- One of two folding blades on a drone rotor that turns clockwise, seen from above.
- Datum: the pivot, 19 mm from the rotor's axis.
- It turns on a 5.2 mm post, between a plain washer below and a wave spring washer above. They leave 6 mm with the spring pressed to 0.5 mm, at 20 N; it gives either way with the eye's thickness. A block on the hub starts 8.5 mm inward of the pivot, and the blade must fold at least 90° past it either way.
- The neighbouring rotor allows a tip radius of 200 mm at most.
- The pair must lift 9.5 N at 3,950 rpm for 0.19 N m, and 18.5 N at 5,500 rpm.
- Outward pull at 5,500 rpm: about 335 N.
- Sun, drizzle and dust; knocks in handling.
- Blades are paired by weight, so they must repeat closely.
- 400 a year.

Low hover power asks for a long blade, so the tip goes to 195 mm. From 80 mm radius outward the twist follows a pitch of 170 mm: 18.5° there, falling to 8° at the tip. The chord is widest, 28 mm, near 110 mm radius, and most of the span has 4.5% camber.

Glass-filled PA6 is injection moulded. Four hundred a year justify a mould, because each blade then repeats in shape and weight. The trailing edge stays 0.7 mm thick so that the mould fills.

The eye is 11 mm wide and 6 mm thick. Beside its 5.4 mm bore, 335 / (5.6 × 6) = 10 MPa. The root behind it is 10.4 × 4 mm. With half of the full thrust acting near 137 mm radius, it bends beside the eye to 9.25 × 112.5 / 27.7 = 38 MPa, before the outward pull straightens it. Thickness then falls to 1.2 mm at the tip, which keeps that pull down.

The part in build123d (millimetres):

```python
"""Blade CW. About its pivot; blades are paired to 0.02 g."""

import math
from build123d import *

PIVOT_X = 19
ROOT_W = 10.4
ROOT_T = 4
EYE_D, EYE_T, EYE_CROWN = 11, 6, 6.5  # the blade's eye bears 335 N at 5,500 rpm
POST_D = 5.2
BLADE = [(31, 5.2, 5.2, 4, 4, 4, 0, 0), (38, 6.5, 5.6, 4, 3, 2.8, 1, 8), (46, 8, 7, 3.8, 1.9, 1.5, 2.5, 16), (56, 9.6, 9.2, 3.5, 1.3, 0.9, 3.5, 20),
         (67, 11, 11.3, 3.2, 1.1, 0.7, 4.5, 20.5), (80, 12.4, 12.8, 3, 1, 0.7, 4.5, 18.5), (95, 13.4, 13.4, 2.7, 1, 0.7, 4.5, 16), (110, 13.7, 13.5, 2.5, 0.9, 0.7, 4.5, 14),
         (130, 13.1, 12.8, 2.2, 0.9, 0.7, 4.5, 12), (150, 11.8, 11, 1.9, 0.8, 0.7, 4.5, 10), (168, 10, 8.6, 1.7, 0.8, 0.7, 4.5, 9), (181, 8.1, 6.3, 1.5, 0.8, 0.7, 4.5, 8.5),
         (190, 6.5, 4.3, 1.3, 0.8, 0.7, 4.5, 8), (195, 4.6, 2.4, 1.2, 0.8, 0.7, 4.5, 8)]
AEROFOIL = {0: 0, 0.04: 0.42, 0.12: 0.78, 0.3: 1, 0.55: 0.82, 0.8: 0.42, 1: 0}


def rod(d, z0, z1, mode=Mode.ADD):
    with Locations((0, 0, (z0 + z1) / 2)):
        Cylinder(d / 2, abs(z1 - z0), mode=mode)


def hole(d, z0, z1):
    rod(d, z0, z1, Mode.SUBTRACT)


def block(x, y, z, mode=Mode.ADD):
    """A box between the limits x, y and z; one number is a centred width."""
    spans = [v if isinstance(v, tuple) else (-v / 2, v / 2) for v in (x, y, z)]
    with Locations(tuple(sum(s) / 2 for s in spans)):
        Box(*(abs(s[1] - s[0]) for s in spans), mode=mode)


def blade_line(row, turn, skin):
    """Along the chord: the back (skin 1), the mean line (0) or the face (-1). The leading edge lies toward -y on a clockwise blade."""
    radius, lead, trail, thick, nose, tail, camber, angle = row
    points = []
    for c, swell in AEROFOIL.items():
        across, edge = lead - c * (lead + trail), nose + c * (tail - nose)
        mean = across * math.tan(math.radians(angle)) + 4 * c * (1 - c) * camber / 100 * (lead + trail)
        points.append(Vector(radius - PIVOT_X, -turn * across, mean + skin * (edge + swell * (thick - edge)) / 2))
    return points


def blade_section(row, turn):
    """A cambered aerofoil with a round nose, and at its tail the least land that the mould fills."""
    back, mean, face = (blade_line(row, turn, skin) for skin in (1, 0, -1))
    nose = Vector(0, turn * (0.02 if row is BLADE[0] else 0.35), 0)
    back[0], face[0] = back[0] + nose, face[0] + nose
    spline = lambda points: Edge.make_spline(points, parameters=list(AEROFOIL))
    return Face(Wire([spline(back), Edge.make_line(back[-1], face[-1]), spline(face), Edge.make_spline([face[0], mean[0], back[0]])]))


turn = 1

with BuildPart() as blade:
    loft([blade_section(row, turn) for row in BLADE])
    block((0, BLADE[0][0] - PIVOT_X), ROOT_W, ROOT_T)
    with BuildSketch():
        with Locations(((EYE_D / 2 - EYE_CROWN) / 2, 0)):
            SlotOverall(EYE_D / 2 + EYE_CROWN, EYE_D)
    extrude(amount=EYE_T / 2, both=True)
    hole(POST_D + 0.2, -EYE_T, EYE_T)

result = blade.part
```
